Design the ISO-K 63 end of a permanently joined vacuum adapter, 2,000 a year. All depths run from the sealing face: the flange is 95 mm across and 12 mm thick, and a centring ring enters its 70 mm bore by 2 mm. Claws grip a groove in the back, 80 to 90 mm across and 2 mm deep; a retaining ring of 3 mm wire sits in the rim at 6 mm, where a protective cap's lugs also catch. The body it carries is 304, with a 70 mm bore and a 73 mm (h10) end that stops square at 6.5 mm; 4.8 mm further back it widens at 45° to 75 mm. That joint sees high vacuum, 0.5 bar of venting pressure and a bending moment of 14 N·m.

Welding in the bore keeps the fit behind the seam open to the air, so no gas is trapped. The flange is 304 to match the body. From the back, its 12 mm divides into a 5.5 mm socket, a 1.5 mm weld lip, a 2 mm groove and a 3 mm ring seat.

The lip is as thick as the body's end wall, (73 − 70)/2, so both edges melt alike. The groove, 1 mm deep, keeps the weld's heat and shrinkage from the seat. The socket is 73.1 mm across. A relief in its corner lets the body's square end sit flat on the floor, and a 1 mm bevel at the mouth clears the widening behind it.

The ring is turned from hollow bar. The claw groove is 5 mm wide, one lap of a 5 mm milling cutter. The rim groove has a 1.5 mm radius to suit the wire. The sealing face is cut last, to Ra 0.8 µm.

CAD program (build123d, mm):

```python
"""ISO flange. Back on z = 0, seal face up."""

from build123d import *

EDGE = 0.3  # break on turned edges
COLLAR_D = 75
END_WALL = 1.5  # the body's wall at the weld
SOCKET_PLAY = 0.1  # on the diameter
ISO_D = 95
ISO_THICK = 12
ISO_BORE_D = 70  # seats the centring ring, and runs on flush through weld lip and collar
CLAW_INNER_D = 80
CLAW_OUTER_D = 90
CLAW_DEPTH = 2
RING_GROOVE_R = 1.5  # takes the retaining ring of a bolt collar
ISO_SOCKET_DEPTH = 5.5
ISO_LIP = END_WALL  # weld lip, as thick as the wall that it is fused to
HEAT_GROOVE_WIDTH = 2  # between weld lip and ring seat
HEAT_GROOVE_DEPTH = 1
HEAT_GROOVE_R = 0.8
RELIEF_WIDTH = 1.1  # in the socket's corner
RELIEF_DEPTH = 0.5
SPIGOT_D = ISO_BORE_D + 2 * END_WALL
SPIGOT_STEP = (COLLAR_D - SPIGOT_D) / 2
ISO_SOCKET_D = SPIGOT_D + SOCKET_PLAY
HEAT_GROOVE_Z = ISO_SOCKET_DEPTH + ISO_LIP
ISO_SEAT_DEPTH = ISO_THICK - HEAT_GROOVE_Z - HEAT_GROOVE_WIDTH
UP = (Align.CENTER, Align.CENTER, Align.MIN)
DOWN = (Align.CENTER, Align.CENTER, Align.MAX)


def circle(part, d, z):
    """The round edge of diameter d at height z."""
    return min(part.edges().filter_by(GeomType.CIRCLE), key=lambda e: abs(e.radius - d / 2) + abs(e.arc_center.Z - z))


def corner(section, r, z):
    """The corner of a half section at radius r and height z."""
    return section.vertices().sort_by_distance((r, z, 0))[0]


with BuildPart() as flange:
    Cylinder(ISO_D / 2, ISO_THICK, align=UP)
    # Bore for the ISO 63 centring ring
    Hole(ISO_BORE_D / 2)
    # Weld socket with a lead-in and a relieved corner
    Cylinder(ISO_SOCKET_D / 2, ISO_SOCKET_DEPTH, align=UP, mode=Mode.SUBTRACT)
    chamfer(circle(flange, ISO_SOCKET_D, 0), SPIGOT_STEP)
    with Locations((0, 0, ISO_SOCKET_DEPTH)):
        Cylinder(ISO_SOCKET_D / 2 + RELIEF_DEPTH, RELIEF_WIDTH, align=DOWN, mode=Mode.SUBTRACT)
    # Groove that frees the weld lip, and keeps its heat and shrinkage from the ring seat
    with BuildSketch(Plane.XZ) as groove:
        with Locations((ISO_BORE_D / 2, HEAT_GROOVE_Z)):
            Rectangle(HEAT_GROOVE_DEPTH, HEAT_GROOVE_WIDTH, align=Align.MIN)
        fillet(corner(groove, ISO_BORE_D / 2 + HEAT_GROOVE_DEPTH, HEAT_GROOVE_Z), HEAT_GROOVE_R)
    revolve(axis=Axis.Z, mode=Mode.SUBTRACT)
    chamfer(circle(flange, ISO_BORE_D, ISO_THICK - ISO_SEAT_DEPTH), EDGE)
    # Groove for ISO-K claws
    with BuildSketch():
        Circle(CLAW_OUTER_D / 2)
        Circle(CLAW_INNER_D / 2, mode=Mode.SUBTRACT)
    extrude(amount=CLAW_DEPTH, mode=Mode.SUBTRACT)
    # Ring groove in the rim
    with Locations((0, 0, ISO_THICK / 2)):
        Torus(ISO_D / 2, RING_GROOVE_R, mode=Mode.SUBTRACT)
    fillet([circle(flange, ISO_D, ISO_THICK / 2 + side * RING_GROOVE_R) for side in (-1, 1)], EDGE)
    chamfer([circle(flange, d, 0) for d in (ISO_D, CLAW_OUTER_D, CLAW_INNER_D)], EDGE)
    chamfer([circle(flange, d, ISO_THICK) for d in (ISO_D, ISO_BORE_D)], EDGE)

result = flange.part
```
